An overhead monorail hangs from the ceiling steel by hangers that reach round the passing trolleys. Design the arm that joins the ceiling plate to the rail. Datum: middle of the rail's web, x across, z up.

- Ceiling plate: 300 across x 120 along x 12 mm, centred on x = 0, underside at z = 335.
- Rail plate: vertical, 120 high and 110 long, centred on z = 0, rear face at x = -17.
- Trolleys fill the space out to x = -91 and up to z = 271. Behind the web, only z = -72 to 72 is free. Keep 10 mm clear.
- Load: 7 kN down at x = 0.
- Some hangers carry a small terminal box on their side, with two M4 screws 114 mm apart, one above the other.
- Indoors; 480 a year.

The load hangs under the middle of the ceiling plate, but the arm has to pass behind the trolleys. So it is a hook, laser cut in one piece from 15 mm S235 and welded to both plates. One flat profile needs no bending and no joint at the corners.

The column runs from x = -190 to -115, which leaves 24 mm to the trolleys. Its middle is 152.5 mm from the load: 7 kN gives 1,070 Nm, and a section of 15 x 75 sees 76 MPa, plus 6 MPa of tension. The lower arm is 70 deep. The upper one needs only 50, because the ceiling plate stiffens it; its underside at z = 285 clears the trolleys by 14 mm.

Inner corners have a radius of 30 and outer ones 60, so the stress flows round them. The two M4 holes for the box lie on the column's middle line, where bending stress is almost nil. Paint follows welding.

CAD program (FreeCAD, mm):

```python
"""Hanger. x runs across, y up and z along the rail; y = 0 lies 170 above the middle of the rail's web."""

import FreeCAD as App
import Part
from FreeCAD import Vector

RAIL_WEB = 10
HANGER_T, HANGER_TOP = 15, 165
HANGER_PAD_T = 12
HANGER_X = -RAIL_WEB / 2 - HANGER_PAD_T
HANGER = [(HANGER_X, -205), (HANGER_X, -135), (-115, -135), (-115, 115), (100, 115), (100, HANGER_TOP), (-190, HANGER_TOP), (-190, -205)]
FEED_BOX_AT, FEED_BOX_HOLES = Vector(-152, -20, 0), [(0, -57), (0, 57)]


def upright_edges(shape, x):
    """The edges along z at that x."""
    return [e for e in shape.Edges
            if abs(e.CenterOfMass.x - x) < 0.01 and abs(e.CenterOfMass.z - HANGER_T / 2) < 0.01]


outline = Part.makePolygon([Vector(x, y, 0) for x, y in HANGER + HANGER[:1]])
hanger = Part.Face(outline).extrude(Vector(0, 0, HANGER_T))
hanger = hanger.makeFillet(30, upright_edges(hanger, -115))
hanger = hanger.makeFillet(60, upright_edges(hanger, -190))

for x, y in FEED_BOX_HOLES:
    hanger = hanger.cut(Part.makeCylinder(4 / 2, HANGER_T + 2, FEED_BOX_AT + Vector(x, y, -1)))

result = hanger
Part.show(result)
```
